Please design the front closure of a 12 mm air cylinder. It steadies a 5.95 mm rod, seals it, and ends the outward stroke.

Depths are from the body's front face. The mouth is 13 mm wide down to 10.5, then narrows at 20 degrees a side to the 12.00 bore. A support ring holds this part's front face at 6.5. Its inner face must lie at 22.0, where the piston's soft washer strikes it with about 330 N. An air hole begins at 23.

It takes a U-cup seal for a 9 mm pocket, 2.6 long, fitted from the front, and a 9.5 x 1.5 O-ring against the bore. Proof pressure is 1.05 MPa. The rod brings no side load beyond its own weight, but slides at up to 500 mm/s. 8,000 a year.

With no side load on the rod, the cover can be its own bearing. I turn it from 6061 and hard anodise it, which gives the bore a hard skin without a separate bush. The bore is cut at 6.03 mm and closes to 6.00, so the rod has 0.05 mm of clearance over about 12 mm.

The part is 15.5 mm long, to put both faces where they are asked for. Its 12.9 mm head narrows over a 20 degree cone to an 11.9 mm spigot, and the cone stops it from sliding further in. The head is 0.1 mm short of the mouth's depth, so the retaining parts still fit in front.

The seal's pocket is 9 mm wide and 3 deep. The O-ring's groove has a 9.6 mm root: 1.2 mm of room for a 1.5 mm cord is a 20% squeeze. Spigot, groove and bearing bore are turned in one chucking, so they run true.

The model, in build123d:

```python
"""Rod cover. z = 0 is its front face, which lies 6.5 mm deep in the body; z points out toward the body's front."""

import math
from build123d import *

BORE = 12
ROD_D = 6
ANODISED_FIT = 0.1  # slip clearance in the hard-anodised body, taken off the cover's diameters
COAT_GROWTH = 0.03  # hard anodising closes a bore by this much, so it is cut that much larger
LEAD = 0.3  # lead-in chamfer
RAMP_ANGLE = 20  # lead-in for seals (ISO 3601-2)
MOUTH_D = 13
FRONT_MOUTH_L = 10.5
RING_SEAT = 3.5
SUPPORT_T = 3
ROD_COVER_L, ROD_SEAL_D, ROD_SEAL_POCKET = 15.5, 9, 3
ROD_COVER_X = -RING_SEAT - SUPPORT_T
ROD_BEARING_D = ROD_D + COAT_GROWTH
RING_PLAY = 0.1  # so that the retaining ring in front of the support ring still enters the body's groove over the tallest stack
ROD_COVER_HEAD = FRONT_MOUTH_L + ROD_COVER_X - RING_PLAY
O_ROOT_D = 9.6
O_GROOVE_W = 2
COVER_O_RING_Z = -12
HANG = (Align.CENTER, Align.CENTER, Align.MAX)


def face_at(point, normal):
    return Plane(origin=point, z_dir=normal).location


def ramp_length(large, small):
    """Length of a lead-in between two diameters."""
    return (large - small) / 2 / math.tan(math.radians(RAMP_ANGLE))


def turned(*profile):
    """A solid of revolution about z, from (diameter, z) corners."""
    with BuildPart(mode=Mode.PRIVATE) as part:
        with BuildSketch(Plane.XZ):
            with BuildLine():
                Polyline([(d / 2, z) for d, z in profile], close=True)
            make_face()
        revolve(axis=Axis.Z)
    return part.part


def seat(d, depth, lead=LEAD):
    """Cutter for a flat-bottomed hole with a lead-in."""
    return turned((0, 0), (d + 2 * lead, 0), (d, -lead), (d, -depth), (0, -depth))


def ring_groove(root, width, z):
    """Cutter for a seal's groove."""
    return turned((root, z - width / 2), (MOUTH_D, z - width / 2), (MOUTH_D, z + width / 2), (root, z + width / 2))


head, spigot = MOUTH_D - ANODISED_FIT, BORE - ANODISED_FIT
with BuildPart() as cover:
    Cylinder(head / 2, ROD_COVER_HEAD, align=HANG)
    with Locations((0, 0, -ROD_COVER_HEAD)):
        Cone(spigot / 2, head / 2, ramp_length(head, spigot), align=HANG)
    Cylinder(spigot / 2, ROD_COVER_L, align=HANG)
    ends = cover.edges().sort_by(Axis.Z)
    chamfer([ends[0], ends[-1]], LEAD)
    add(ring_groove(O_ROOT_D, O_GROOVE_W, COVER_O_RING_Z), mode=Mode.SUBTRACT)
    Hole(ROD_BEARING_D / 2)
    add(seat(ROD_SEAL_D, ROD_SEAL_POCKET), mode=Mode.SUBTRACT)
    with Locations(face_at((0, 0, -ROD_COVER_L), (0, 0, -1))):
        add(seat(ROD_BEARING_D, 1), mode=Mode.SUBTRACT)

result = cover.part
```
